A pool robot loosens dirt with a turning brush near its nose, ahead of its suction. The brush is a row of eight soft rings on two tubes, end to end across the robot; design the ring.

- Each tube: hexagonal, 24 mm across flats, 128.4 mm long, with four rings side by side on it.
- The tube's axis runs 33 mm above the floor. The hull over it is 39 mm from the axis.
- The tube turns at 78 rpm while the robot moves at 13.7 m/min, and the ring should sweep faster than the floor passes.
- The drive wheels carry only 4.7 N under water, so the brush mustn't lift them.
- It must touch the floor on uneven tiles, and slip on and off by hand, without glue.
- Chlorinated water, constant bending.
- 160,000 a year.

The ring has to wipe firmly but hardly push, so it is moulded in soft TPE with thin fins. At 32 mm wide, four fill the tube.

Eight fins reach a radius of 35 mm, 2 mm below floor level, which covers uneven tiles. At 78 rpm the tips do 17.1 m/min, 1.25 times the robot's speed. A straight fin meets the floor over about 39 degrees of turn and the fins stand 45 degrees apart, so a ring mostly bends one at a time.

Each fin thins from 2.1 mm at its root to 1.2 mm at the tip. I estimate that the whole brush then takes less than 2 N off the wheels; that is still to be tested.

The hexagonal bore is 24 mm at both ends and 0.3 mm tighter in the middle, so the ring stretches on and stays. The mould parts across the middle, and core and fins taper from there to both ends. At the hexagon's corners the core is still 2 mm thick.

The model, in CadQuery:

```python
"""Brush ring."""

import math
import cadquery as cq

BRUSH_R = 35

TUBE_AF = 24
RING_W = 32
FINS = 8


def hexagon(across_flats):
    """The diameter over the corners."""
    return across_flats / math.cos(math.radians(30))


def fin_outline(inset=0.0):
    """The corners of a fin's section, its sides moved inward by inset."""
    root, tip = 1.05, 0.6  # so thin that the bent fins take under 2 N off the tyres
    slope = (root - tip) / (BRUSH_R - 15)
    side = inset * math.hypot(1, slope)
    y0 = root - slope * inset - side
    y1 = tip + slope * inset - side
    return [(15 + inset, -y0), (BRUSH_R - inset, -y1), (BRUSH_R - inset, y1), (15 + inset, y0)]


mid = RING_W / 2

ring = (
    cq.Workplane("XZ")
    .polyline([(0, 0), (15.8, 0), (16, mid), (15.8, RING_W), (0, RING_W)])
    .close()
    .revolve(360, (0, 0), (0, 1))
)

fin = (
    cq.Workplane("XY", origin=(0, 0, 0.5))
    .polyline(fin_outline(0.16))
    .close()
    .workplane(offset=mid - 0.5)
    .polyline(fin_outline())
    .close()
    .workplane(offset=mid - 0.5)
    .polyline(fin_outline(0.16))
    .close()
    .loft(ruled=True)
)
for k in range(FINS):
    ring = ring.union(fin.rotate((0, 0, 0), (0, 0, 1), 360 * k / FINS))

bore = (
    cq.Workplane("XY")
    .polygon(6, hexagon(TUBE_AF))
    .workplane(offset=mid)
    .polygon(6, hexagon(TUBE_AF - 2 * 0.16))
    .workplane(offset=mid)
    .polygon(6, hexagon(TUBE_AF))
    .loft(ruled=True)
)

result = ring.cut(bore)
```
